On this shaft swing the opening latch of a circuit breaker and, beside it, the two push buttons. From the mechanism's centre plane, the latch's two hardened plates, each 2 mm thick, lie at 4.2 to 6.2 on either side, the buttons' plastic hubs fill 6.4 to 41.2, and steel plates 3 thick with 8 mm holes carry the ends from 41.5 outward. While the breaker is closed, 43 N·m on its main shaft reach the latch through lever arms of 23.5, 30.1 and 17.3 mm, so it bears on the shaft with about 43/0.0235 × 30.1/17.3 = 3.2 kN (estimated); the latch must still swing freely after 10,000 operations, greased, and 3,000 shafts are needed a year.

Bending in the middle governs. Half of 3.2 kN acts 38.3 mm from the middle of each end's seat in its plate, which makes 61 N·m. At 12 mm diameter that is about 360 MPa; at 10 it would be over 600.

The thick part is 50 long. Beyond it the moment has fallen by half, and 10 mm suffices at about 300 MPa. The corners there are rounded by 0.5, against cracks in hardening. The ends step down to 8 for the plates' holes, and the shoulders, 83 apart, keep the shaft in without clips. Left sharp, the inner corners at these shoulders could crack in hardening too, and a plain rounding would hold the shoulder off its plate. Each therefore has an undercut in the 8 mm end, 1 wide and 0.5 deep with a radius of 0.5, and the shoulder seats flat. The bending there is slight: 1.6 kN at 1.5 mm makes 2.4 N·m, or about 70 MPa on the 6.95 mm that remain. The undercut leaves 2 of the plate's 3 mm to carry the end, at 1600/(2 × 8) = 100 MPa, which the steel plate bears.

The latch's plates are thin, so they press on it with 3200/(2 × 2 × 12) = 67 MPa. A soft surface would wear into grooves and slow the latch. The shaft is therefore turned from 42CrMo4, hardened to 45 HRC and ground, with 0.05 of play in the latch's plates.

The part in build123d (millimetres):

```python
"""Latch shaft."""

import math
from build123d import *

RUN = 0.05
COVE = 0.5  # in the inside corners at the ends of the thick middle
UNDERCUT = 0.5  # depth and radius of the grooves beside the outer shoulders, which seat flat on the plates
SIDES = (-1, 1)


def polar(r, angle, centre=(0, 0)):
    return centre[0] + r * math.cos(math.radians(angle)), centre[1] + r * math.sin(math.radians(angle))


def heading(a, b):
    return math.degrees(math.atan2(b[1] - a[1], b[0] - a[0]))


def wide(size, middle=0):
    return middle - size / 2, middle + size / 2


PLATE = 3  # the plates that carry the shaft's ends
MECH_IN = 41.5
MECH_OUT = MECH_IN + PLATE
LATCH_SHAFT_D, LATCH_SHAFT_X = 12, 25  # the hardened shaft's thick middle


def closed(arcs):
    """A face from corners given as (start, middle, end) of an arc, or one point, joined by lines."""
    edges = []
    for arc, following in zip(arcs, arcs[1:] + arcs[:1]):
        if len(arc) == 3:
            edges.append(Edge.make_three_point_arc(*arc))
        if math.dist(arc[-1], following[0]) > 1e-6:
            edges.append(Edge.make_line(arc[-1], following[0]))
    face = Face(Wire(edges))
    return face if face.normal_at().Z > 0 else closed([arc[::-1] for arc in arcs[::-1]])


def rounded(*corners):
    """A polygon of (u, v) or (u, v, radius) corners."""
    arcs = []
    for k, corner in enumerate(corners):
        point, r = corner[:2], sum(corner[2:])
        come, go = heading(corners[k - 1], point), heading(point, corners[(k + 1) % len(corners)])
        bend = (go - come + 180) % 360 - 180
        start = polar(-r * math.tan(math.radians(abs(bend) / 2)), come, point)
        inward = come + math.copysign(90, bend)
        arcs.append([polar(-r, inward + bend * f, polar(r, inward, start)) for f in (0, 0.5, 1)] if r else [point])
    return closed(arcs)


def turned(start, *steps, bore=0, lead=0.3):
    """Revolves (diameter, length) or (diameter, length, corner radius) steps about z from start, with a lead-in at both ends."""
    points, z = [], start
    for d, length, *r in steps:
        points += [(d / 2, z, *r), (d / 2, z + length, *r)]
        z += length
    (first, _), (last, _) = points[0], points[-1]
    if lead:
        points = [(first - lead, start), (first, start + lead), *points[1:-1], (last, z - lead), (last - lead, z)]
    revolve(Plane.XZ * rounded((bore / 2, start), *points, (bore / 2, z)), Axis.Z)


def cove(shaft, z):
    """Rounds the root of the shoulder at z, against cracks in the quench."""
    fillet(shaft.edges().filter_by(GeomType.CIRCLE).filter_by_position(Axis.Z, *wide(0.1, z)).sort_by(SortBy.RADIUS)[0], COVE)


end = [(10 - RUN, MECH_IN - LATCH_SHAFT_X), (8 - RUN - 2 * UNDERCUT, 2 * UNDERCUT, UNDERCUT), (8 - RUN, PLATE + 2 - 2 * UNDERCUT)]
with BuildPart() as shaft:
    turned(-MECH_OUT - 2, *end[::-1], (LATCH_SHAFT_D - RUN, 2 * LATCH_SHAFT_X), *end)
    for s in SIDES:
        cove(shaft, s * LATCH_SHAFT_X)

result = shaft.part
```
